The outer end of a guide arm's 25 mm shaft runs in a bought two-bolt flange bearing, and the bearing needs something to sit on. From the shaft's axis, the support is the end of a rectangular tube, 76.2 mm long by 50.8 mm high, centred 128 mm to the side at the same height. The bearing's foot is 130 by 68 mm, with two M12 bolts 99 mm apart on the line toward the tube. It is fitted from outside. On the inside, the arm's turning hub ends only 2.2 mm behind the plane of the tube's end, so there's no reaching in with a spanner. Allow 300 N on the bearing in any direction across the shaft. Quantity: 24 a year.

A flat plate across the tube's end, reaching over to the shaft, is all this takes. I cut it by laser from 12.7 mm S235 and weld it to the tube.

The thickness comes from the bolts, not the load. No nut can be held on the inside, so the two holes are threaded M12, and 12.7 mm gives a thread as long as the bolt is thick. The load itself, 300 N at 90 mm from the tube, makes only about 2 MPa.

The plate is 76 mm high and ends 73 mm beyond the axis, which leaves a 4 mm margin above and below the bearing's foot and 8 mm at its end. On the other side it runs 6 mm past the tube, for the weld. The shaft passes through a 32 mm hole with 3.5 mm to spare all round.

CAD program (build123d, mm):

```python
"""Bearing plate."""

from build123d import *

T13 = 12.7
PIVOT_BOX = (76.2, 50.8, 3.175, 5)


def pair(dx, dy, x=0, y=0):
    """Two points, dx and dy apart, about (x, y)."""
    return [(x - dx / 2, y - dy / 2), (x + dx / 2, y + dy / 2)]


FLANGE_UNITS = {25: (99, 130, 68, 13, 27), 35: (130, 161, 90, 14, 34)}  # UCFL205, UCFL207: bolt centres, length, width, foot, height
POST_X = 128
PIVOT_PLATE_X = -85


def holes(d, points):
    """Round holes in the open sketch."""
    with Locations(*points):
        Circle(d / 2, mode=Mode.SUBTRACT)


def span(x0, x1, y0, y1, radius=0):
    """A rectangle between limits in the open sketch."""
    with Locations(((x0 + x1) / 2, (y0 + y1) / 2)):
        RectangleRounded(x1 - x0, y1 - y0, radius) if radius else Rectangle(x1 - x0, y1 - y0)


with BuildPart() as plate:
    with BuildSketch():
        span(PIVOT_PLATE_X + 12, POST_X + PIVOT_BOX[0] / 2 + 6, -38, 38, 12)
        holes(32, [(0, 0)])
        holes(12, pair(FLANGE_UNITS[25][0], 0))
    extrude(amount=T13)

result = plate.part
```
